Wanted: the sheet that forms the rear wall and most of the roof of an IP54 control cabinet, 200 a year. It is welded to two Ø30 tubes, centre lines 466 mm apart, bent to a centre-line radius of 50 mm at the rear top corner. The outside is 1,020 mm above the deck and runs 520 mm forward to the next skin. A robot arm's foot, Ø236, stands through the roof on the centre line, 327 mm from the rear face, and must not touch it. Two M20 fittings pass the roof 85 mm from the rear face, at −30 and 100 mm across. On the rear wall, measured up from the deck: seven M20 fittings at 70 mm (−170, −125, −80, −35, 30, 100 and 150 across); an air service unit on two M5 screws at 420 (−26 and 86); a 120 mm fan at 770, central, inside the wall, with M4 screws on a 105 mm square, and outside over its outlet a glued filter mat, Ø136 and 8 mm thick.

The arm moves and the cabinet must not feel it, so the roof hole is Ø240, 2 mm clear of the foot all round. A foam ring below can seal that gap.

I use 2 mm DC01, laser-cut flat with every hole in it, then rolled once to a 65 mm inside radius, so that it lies on the outside of the bent tubes. Sealing rings need flat sheet. The bend begins 67 mm from the rear face, and the roof fittings at 85 mm just clear it.

The M20 holes are Ø20.3. For the fan I cut 61 holes of Ø8 in rings instead of one opening, which needs no separate grille. A fingertip can still dip into them when the mat is off: ISO 13857 asks for 5 mm from a round 8 mm opening to the blades, which are flush with the fan's frame, and the sheet alone gives 2 mm. So the fan must go on a 3 mm spacer frame. The holes open about 3,070 mm² and the mat lies over them, so the fan will give less than its free flow; that is to be tested. Bare holes are not IP54: the mat has to stop dust and splashes, which is to be tested too. The service unit's two holes are Ø6.4, for pressed-in M5 nuts.

CAD program (build123d, mm):

```python
"""Rear skin. x runs back from the cabinet's front, with the rear face at 1140; y runs across from the centre line;
z runs up from the floor, with the deck at 130."""

import math
from build123d import *

CLEAR = {3: 3.4, 4: 4.5, 5: 5.5, 6: 6.6, 8: 9, 10: 11, 12: 13.5, 16: 17.5}
CLINCH = {4: (5.4, 7.9, 2), 5: (6.4, 8.7, 2), 6: (8.7, 11, 4)}  # self-clinching nuts: hole, body and its height
DECK = 130
CAB_L, CAB_HALF, TOP = 1140, 250, 1150
SKIN = 2
EDGE_D = 30
EDGE_R = 50
EDGE_IN = SKIN + EDGE_D / 2
EDGE_Y = CAB_HALF - EDGE_IN
SKIN_SEAM = 620  # welded and ground flush
VENT_RINGS = 5
VENT_PITCH = 12
VENT_HOLE = 6
FAN_Z, FAN_HOLES = 900, 105
GLAND_Z, GLAND_Y, DRAIN_Y = 200, (-170, -125, -80, -35, 100, 150), 30
TOP_GLAND_X, TOP_GLAND_Y = 1055, (-30, 100)  # hose guide and arm socket, lower than the shoulder that swings over them
ARM_X = 813
EAR = 16
REGULATOR_Y = 30
REGULATOR_Z = 520
REGULATOR_W = 96
FOOT_D = 236
DOWN = (Align.CENTER, Align.CENTER, Align.MAX)


def polar(r, angle, z=0):
    return r * math.cos(math.radians(angle)), r * math.sin(math.radians(angle)), z


def spaced(n, shift=0):
    return [360 * (k + shift) / n for k in range(n)]


def grid(a, b):
    return [(x * a / 2, y * b / 2) for x in (-1, 1) for y in (-1, 1)]


def facing(origin, way, x=None):
    """A place whose z points that way."""
    return Plane(origin, x_dir=x, z_dir=way).location


def bent_section(plane, corners, t, radius):
    """Sheet of thickness t to the left of the corners' line, bent to that inner radius."""
    points = [Vector(*c) for c in corners]
    ways = [(b - a).normalized() for a, b in zip(points, points[1:])]
    left = [Vector(-w.Y, w.X) for w in ways]
    mitres = [left[0], *((a + b) / (1 + a.dot(b)) for a, b in zip(left, left[1:])), left[-1]]
    other = [p + m * t for p, m in zip(points, mitres)]
    with BuildSketch(plane) as section:
        Polygon(*points, *other[::-1], align=None)
        for k in range(1, len(points) - 1):
            inner, outer = (other[k], points[k]) if ways[k - 1].cross(ways[k]).Z > 0 else (points[k], other[k])
            fillet(section.vertices().sort_by_distance(inner)[0], radius)
            fillet(section.vertices().sort_by_distance(outer)[0], radius + t)
    return section.sketch


def bored(d, depth):
    Cylinder(d / 2, depth, align=DOWN, mode=Mode.SUBTRACT)


VENT = [(0, 0)] + [polar(ring * VENT_PITCH, a)[:2] for ring in range(1, VENT_RINGS + 1) for a in spaced(6 * ring)]
SKIN_R = EDGE_R + EDGE_D / 2
REGULATOR = facing((CAB_L, REGULATOR_Y, REGULATOR_Z), (1, 0, 0), (0, 1, 0))
REGULATOR_SCREWS = [REGULATOR * Pos(way * (REGULATOR_W + EAR) / 2, 30) for way in (-1, 1)]

with BuildPart() as skin:
    extrude(bent_section(Plane.XZ, [(CAB_L, DECK), (CAB_L, TOP), (SKIN_SEAM, TOP)], SKIN, SKIN_R), EDGE_Y, both=True)
    with Locations((ARM_X, 0, TOP)):
        bored(FOOT_D + 4, SKIN)
    with Locations(*[(TOP_GLAND_X, y, TOP) for y in TOP_GLAND_Y], *[facing((CAB_L, y, GLAND_Z), (1, 0, 0)) for y in (*GLAND_Y, DRAIN_Y)]):
        bored(20.3, SKIN)
    with Locations(facing((CAB_L, 0, FAN_Z), (1, 0, 0), (0, 1, 0))):  # the fan's outlet
        with Locations(*VENT[:61]):
            bored(VENT_HOLE + 2, SKIN)
        with Locations(*grid(FAN_HOLES, FAN_HOLES)):
            bored(CLEAR[4], SKIN)
    with Locations(*REGULATOR_SCREWS):
        bored(CLINCH[5][0], SKIN)

result = skin.part
```
